Two of these carry the front bumper of an 80 kg patrol robot, one under the front end of each frame rail.

Datum: the centre of the rail's end face, with x forward and z up.
- The rail is 25 mm square tube, open at the end. The part is welded there and should close it.
- The bumper beam is 15 deep and 30 high. Its flat back stands at x = -11 and its centre at z = -122.5, where it has an M5 thread facing backward.
- A separate 6 mm rib, 7 deep at the rail and 12 at the beam, will be welded down the part's front, from the rail to just above the beam.
- Load: 200 N backward at the beam.
- If the screw works loose, the beam must not drop on the road.
- Nothing below z = -150.
- Outdoors, with road spray. 200 a year.

One strip can do all four jobs: close the rail, reach down, seat the beam and catch it. It is 3 mm S355, laser-cut 25 wide to match the rail, with three bends of 3 mm inner radius.

The top lies flat on the rail's end. Below the rail the strip slants back, so that its front face meets the beam's back at x = -11, and a 5.5 mm hole there takes the M5 screw from behind. The last bend turns the foot forward under the beam, 3 mm clear of it, as a catch.

Just under the rail the moment is 200 × 110 = 22,000 N mm. The bare strip would see 587 MPa and yield. Together with the rib, the section modulus rises to about 134 mm³ and the stress falls to 164 MPa. Below the rib only 17 mm of lever is left, or 91 MPa.

The part in build123d (millimetres):

```python
"""Bumper hanger. Closes the rail's front end, runs down behind the beam and hooks under it."""

from build123d import *

CLEAR = {3: 3.4, 4: 4.5, 5: 5.5, 6: 6.6, 8: 9}  # ISO 273 medium
TUBE = 25
RAIL_Z = 260
RAIL_FRONT = 390
RAIL_MID = RAIL_Z + TUBE / 2
BEAM_X = 379
BEAM_Z = 150
BEAM_DEEP = 15
BEAM_H = 30
HANGER_T = 3
HANGER_W = 25
DOWN = (0, 0, -1)
BACK = (-1, 0, 0)
ON = (Align.CENTER, Align.CENTER, Align.MIN)


def outline(points, plane=Plane.XY):
    """A closed sketch through points; a third number rounds that corner."""
    with BuildSketch(plane) as sketch:
        Polygon(*[p[:2] for p in points], align=None)
        for p in points:
            if len(p) > 2:
                fillet(sketch.vertices().sort_by_distance(p[:2])[0], p[2])
    return sketch.sketch


def strip(middle, t, plane):
    """The section of bent sheet along its middle line, with an inner radius of one thickness."""
    ways = [(Vector(b) - Vector(a)).normalized() for a, b in zip(middle, middle[1:])]
    sides = {1: [], -1: []}
    for p, a, b in zip(middle, ways[:1] + ways, ways + ways[-1:]):
        mitre, turn = Vector(-a.Y - b.Y, a.X + b.X) / (1 + a.dot(b)), a.cross(b).Z
        for side, points in sides.items():
            q = Vector(p) + mitre * side * t / 2
            points.append((q.X, q.Y, t if turn * side > 0 else 2 * t) if abs(turn) > 1e-6 else (q.X, q.Y))
    return outline(sides[1] + sides[-1][::-1], plane)


def holes(d, depth, places, along=DOWN, lead=0):
    with Locations(*[Plane(p, z_dir=along) for p in places]):
        Cylinder(d / 2, depth, align=ON, mode=Mode.SUBTRACT)
        if lead:
            Cone(d / 2 + lead, d / 2, lead, align=ON, mode=Mode.SUBTRACT)


HANGER_BACK, HANGER_LOW = BEAM_X - RAIL_FRONT, BEAM_Z - RAIL_MID

t, back, low = HANGER_T / 2, HANGER_BACK, HANGER_LOW
under = low - BEAM_H / 2 - HANGER_T - t
with BuildPart() as piece:
    extrude(strip([(t, TUBE / 2), (t, -TUBE), (back - t, low + BEAM_H), (back - t, under), (back + BEAM_DEEP, under)], HANGER_T, Plane.XZ), HANGER_W / 2, both=True)
    holes(CLEAR[5], HANGER_T, [(back, 0, low)], BACK)

result = piece.part
```
